A washer is wanted between the end of a rocking steel trunnion and the floor of its bearing cup, in a truck's axle joint.

The trunnion is 23.6 mm across with a 10 mm grease pocket in its end. The cup is 27.64 mm in bore, with a 0.3 mm radius at the floor. Trunnion end and floor are 1.03 mm apart, and the joint wants 0.03 mm of play here, so thickness matters. Grease must get from the pocket to the needles around the trunnion.

The trunnion rocks 40° each way once a turn. End thrust reaches 0.8 kN in shocks. The joint is greased once, for life. Assemblers fit 80,000 of these a year by hand and shouldn't have to look which way up they go. Our moulding holds only about 0.1 mm.

Glass-filled nylon, PA6-GF30, slides on steel with little grease and moulds cheaply. As moulded it would scatter by more than the whole play, so it is moulded thick and faced on both sides to 1 mm, within 0.02 mm on the whole thickness, which leaves 0.01 to 0.05 mm of play. A limit of 0.02 mm on each face is too loose: with both faces 0.02 mm proud the washer is 1.04 mm thick, 0.01 mm more than its gap, and the joint binds.

The outside is 27.34 mm, 0.3 mm free in the cup, with rounded edges to clear the floor's corner. An 8 mm hole opens onto the grease pocket.

From the hole, two crossing channels run right across each face, 0.25 mm deep and about 1.9 mm wide. They carry grease out to the needles. The channels on one face are turned 45° from those on the other, so no two lie back to back and at least 0.75 mm remains under each. Both faces work alike, so either way up is right.

Pressure is low: 800 N on about 270 mm² is 3 MPa.

The part in CadQuery (millimetres):

```python
"""Thrust washer. Alike on both faces, so that it goes in either way up."""

import cadquery as cq

TRUNNION_D = 23.6
NEEDLE_D = 2
NEEDLE_PLAY = 0.04
WASHER_T, WASHER_HOLE, WASHER_PLAY = 1, 8, 0.3  # faced to this thickness, plus or minus 0.02 over both faces together
CHANNEL_R, CHANNEL_H = 2, 0.25
CUP_D = 34.93
FLOOR_R = 0.3
RACE_D = TRUNNION_D + 2 * NEEDLE_D + NEEDLE_PLAY
stock = 0

washer = (
    cq.Workplane("XY")
    .circle((RACE_D - WASHER_PLAY) / 2)
    .extrude(WASHER_T / 2 + stock, both=True)
    .edges("%CIRCLE")
    .fillet(FLOOR_R + stock)
    .faces(">Z")
    .workplane(origin=(0, 0, 0))
    .hole(WASHER_HOLE)
)

for side, turn in ((1, 0), (-1, 45)):  # grease channels to the needles
    channel = (
        cq.Workplane("YZ")
        .center(0, side * (WASHER_T / 2 + CHANNEL_R - CHANNEL_H))
        .circle(CHANNEL_R)
        .extrude(CUP_D / 2, both=True)
    )
    for angle in (turn, turn + 90):
        washer = washer.cut(channel.rotate((0, 0, 0), (0, 0, 1), angle))

result = washer
```
